- Upper shell of a quadcopter; students remove it often. 200 a year, with no money for moulds.
- Datum: body centre at arm-axis height, y aft, z up, mm.
- Rests on a plate at z = -11, with M3 screws from below at (±47, ±64). A belly cover meets it at z = -15, with M3 screws at (0, -125) and (0, 103.5).
- Four 16 mm arms leave at z = 0, 30 degrees from crosswise, toward motors at (±159, ±159). Propellers sweep 120 round those points.
- Tallest item inside: a radio, 26 x 46, at y = -60, top at z = 21.7.
- A satellite puck, 49.5 across, sits at y = 52, z = 25. It needs four 2.2 mm screws on a 17 mm radius and a 10 mm lead hole 9 ahead of its centre.
- A USB-C plug, grip 12.35 x 6.5, enters the left flank at y = 30, z = 9.75.
- Warm air must leave at the tail.

Posts, bosses and a thin skin in one piece, without a mould: that points to PA12 sintered from powder, then smoothed and painted. The wall is 1.5 mm.

Four faces stand square to the arms, 127.3 mm from the motor axes, which leaves 7.3 mm to the blade tips. The arm slots are 17.2 mm wide and open to the rim, so the shell lifts straight off.

Screws go into threaded inserts, since the shell comes off often. Four 8 mm posts hold them above the plate, each tied to the flank by a rib, and two bosses serve nose and tail.

The roof has a crowned centre panel that clears the radio. Under the puck it thickens to 2.5 mm, with a flat recess on top. A 14 x 7.5 mm window passes the USB plug, and six upright slots in the tail let the air out.

CAD program (build123d, mm):

```python
"""Canopy."""

import math
from build123d import *

def sin(degrees):
    return math.sin(math.radians(degrees))


def cos(degrees):
    return math.cos(math.radians(degrees))


DIAGONAL = 450
MOTOR_XY = DIAGONAL / 2 * cos(45)
ARM_SWEEP = 30
ROTORS = {  # side in x, side in y, hand (1 is anticlockwise from above), blade angle at rest
    "front right": (-1, -1, 1, -30),
    "front left": (1, -1, -1, 37),
    "rear left": (1, 1, 1, -41),
    "rear right": (-1, 1, -1, 48),
}
LOWER_TOP, UPPER_UNDER = -11, 13
CANOPY_POSTS = (47, 64)
FACET = 90  # from the centre to the four faces that the arms pass through
RIM_Z, ROOF_Z, WALL, FLARE = -15, 22.5, 1.5, 3
NOSE_Y, NOSE_X, CHEEK_X, SHOULDER_X, WAIST_X, WAIST_Y = -129, 23, 34, 55, 49.5, 49
TAIL_X, NOTCH_X, NOTCH_FLOOR_X, NOTCH_Y = 40.5, 31, 22, 107.5
PANEL_X, PANEL_SLOPE, PANEL_STEP, CROWN = 34, 2.5, 1.5, 4
BROW_Y, TAIL_BEVEL_Y, EAVES_R = -97, 82, 0.8
ARM_SLOT = 17.2  # open to the rim, so that the canopy lifts off; the belly cover's tongues close it
POST_D, INSERT_D, INSERT_HOLE_L, END_BOSS_H = 8, 4, 6.5, 9
END_SCREWS = [(0, NOSE_Y + POST_D / 2), (0, NOTCH_Y - POST_D / 2)]
VENT_W = 2.5
VENT_L = 16
VENT_PITCH = 6
PRINT_PLAY = 0.4
PUCK_Y, PUCK_SEAT_Z = 52, 25
PUCK_D = 49.5
PUCK_SCREW_R = 17
PUCK_SCREW_CLEAR = 2.6
PUCK_LEAD_Y = -9
PUCK_LEAD_D = 10
USB = (10, 22, 6.5)
USB_AT = (43, 30)
USB_WINDOW = (14, 7.5)
USB_Z = UPPER_UNDER - USB[2] / 2
ON_FLOOR = (Align.CENTER, Align.CENTER, Align.MIN)


def corners(x, y):
    return [(sx * x, sy * y) for sx, sy, _, _ in ROTORS.values()]


PUCK_SCREWS = [(PUCK_SCREW_R * cos(a), PUCK_SCREW_R * sin(a)) for a in range(0, 360, 90)]
ARMS = [Location((sx * MOTOR_XY, sy * MOTOR_XY, 0), (0, 0, math.degrees(math.atan2(-sy * sin(ARM_SWEEP), -sx * cos(ARM_SWEEP))))) for sx, sy, _, _ in ROTORS.values()]
FACET_AT = MOTOR_XY * (cos(ARM_SWEEP) + sin(ARM_SWEEP)) - FACET


def facet_y(x, facet=FACET):
    return (facet - x * cos(ARM_SWEEP)) / sin(ARM_SWEEP)


def both_sides(half):
    return half + [(-x, y) for x, y in reversed(half)]


def canopy_plan(flare):
    """The canopy's outline, anticlockwise, with the flanks moved out by flare."""
    shoulder, waist = SHOULDER_X + flare, WAIST_X + flare
    return both_sides([(NOSE_X, NOSE_Y), (CHEEK_X, -facet_y(CHEEK_X)), (shoulder, -facet_y(shoulder)), (waist, -WAIST_Y), (waist, WAIST_Y),
                       (shoulder, facet_y(shoulder)), (TAIL_X, facet_y(TAIL_X)), (NOTCH_X, facet_y(TAIL_X)), (NOTCH_FLOOR_X, NOTCH_Y)])


def inset(points, by):
    """An anticlockwise polygon with each side moved inward."""
    out = []
    for before, here, after in zip(points[-1:] + points[:-1], points, points[1:] + points[:1]):
        a, b = ((Vector(q) - Vector(p)).normalized() for p, q in ((before, here), (here, after)))
        shift = Vector(-a.Y - b.Y, a.X + b.X) * (by / (1 + a.dot(b)))
        out.append((here[0] + shift.X, here[1] + shift.Y))
    return out


def canopy_body(wall):
    """The faceted body with its crowned centre panel, or with wall the room inside it."""
    top, roof = inset(canopy_plan(0), wall), ROOF_Z - wall
    tail_y = facet_y(TAIL_X)
    with BuildPart() as panel:
        with BuildSketch(Plane.XZ) as crown:
            with BuildLine():
                edge = PANEL_X - wall / 2
                Polyline((PANEL_SLOPE - edge, roof + PANEL_STEP), (-edge, roof), (edge, roof), (edge - PANEL_SLOPE, roof + PANEL_STEP))
                ThreePointArc((edge - PANEL_SLOPE, roof + PANEL_STEP), (0, roof + CROWN), (PANEL_SLOPE - edge, roof + PANEL_STEP))
            make_face()
        extrude(amount=-NOSE_Y, both=True)
        with BuildSketch(Plane.YZ):  # bevels at brow and tail
            Polygon((NOSE_Y, roof), (tail_y, roof), (tail_y, roof + 0.5), (2 * TAIL_BEVEL_Y - tail_y, roof + 2 * CROWN - 0.5), (2 * BROW_Y - NOSE_Y, roof + 2 * CROWN), align=None)
        extrude(amount=SHOULDER_X, both=True, mode=Mode.INTERSECT)
        with BuildSketch(Plane.XY.offset(roof)):
            Polygon(*top, align=None)
        extrude(amount=2 * CROWN, mode=Mode.INTERSECT)
    rim = inset(canopy_plan(FLARE), wall)
    flanks = Solid.make_loft([Wire.make_polygon([(x, y, z) for x, y in plan]) for plan, z in ((rim, RIM_Z), (top, roof))], ruled=True)
    return flanks + panel.part


puck_pad = Pos(0, PUCK_Y, ROOF_Z) * Solid.make_cylinder(PUCK_D / 2 + WALL, CROWN)
outside, room = canopy_body(0), canopy_body(WALL) - puck_pad
with BuildPart() as canopy:
    add(outside)
    flanks, roof = ([edge for face in canopy.faces() if low < face.normal_at().Z < high for edge in face.edges()] for low, high in ((-0.2, 0.2), (0.2, 2)))
    fillet([edge for edge in flanks if edge in roof], EAVES_R)  # a small blend all round the roof
    add(room, mode=Mode.SUBTRACT)
    with BuildSketch(Plane.XY.offset(LOWER_TOP)):  # posts that stand on the lower plate, tied to the flanks
        with Locations(*corners(*CANOPY_POSTS)):
            Circle(POST_D / 2)
    extrude(amount=ROOF_Z - WALL / 2 - LOWER_TOP)
    for sx, sy in corners(1, 1):
        with BuildSketch(Plane.XZ.offset(-sy * CANOPY_POSTS[1])):
            flank = (SHOULDER_X + WAIST_X) / 2 - WALL / 2
            Polygon(*[(sx * x, z) for x, z in ((CANOPY_POSTS[0], LOWER_TOP), (flank + FLARE, LOWER_TOP), (flank, ROOF_Z - WALL / 2), (CANOPY_POSTS[0], ROOF_Z - WALL / 2))[::sx]], align=None)
        extrude(amount=WALL / 2, both=True)
    with BuildSketch(Plane.XY.offset(RIM_Z)):  # screw bosses in nose and tail
        with Locations(*END_SCREWS):
            Circle(POST_D / 2 - 0.2)
    extrude(amount=END_BOSS_H)
    with Locations(*[(x, y, LOWER_TOP) for x, y in corners(*CANOPY_POSTS)], *[(x, y, RIM_Z) for x, y in END_SCREWS]):
        Cylinder(INSERT_D / 2, INSERT_HOLE_L, align=ON_FLOOR, mode=Mode.SUBTRACT)
    with Locations((0, PUCK_Y, PUCK_SEAT_Z)):  # flat seat for the puck, on a thickened pad
        Cylinder(PUCK_D / 2 + PRINT_PLAY, CROWN, align=ON_FLOOR, mode=Mode.SUBTRACT)
    with Locations((0, PUCK_Y, ROOF_Z)):
        with Locations(*PUCK_SCREWS):
            Cylinder(PUCK_SCREW_CLEAR / 2, CROWN, align=ON_FLOOR, mode=Mode.SUBTRACT)
        with Locations((0, PUCK_LEAD_Y)):
            Cylinder(PUCK_LEAD_D / 2, CROWN, align=ON_FLOOR, mode=Mode.SUBTRACT)
    for arm in ARMS:
        with BuildSketch(Plane(arm * Plane.YZ.offset(FACET_AT + WALL / 2).location)):
            Circle(ARM_SLOT / 2)
            Rectangle(ARM_SLOT, -2 * RIM_Z, align=(Align.CENTER, Align.MAX))
        extrude(amount=WALL, both=True, mode=Mode.SUBTRACT)
    with BuildSketch(Plane.XZ.offset(-NOTCH_Y)):  # cooling outlets in the tail
        with Locations((0, (ROOF_Z + RIM_Z) / 2 + 3)):
            with GridLocations(VENT_PITCH, 0, 6, 1):
                SlotOverall(VENT_L, VENT_W, rotation=90)
    extrude(amount=2 * WALL, both=True, mode=Mode.SUBTRACT)
    with BuildSketch(Plane.YZ.offset(WAIST_X)):  # window for the USB socket
        with Locations((USB_AT[1], USB_Z)):
            RectangleRounded(*USB_WINDOW, 2.5)
    extrude(amount=2 * WALL, both=True, mode=Mode.SUBTRACT)

result = canopy.part
```
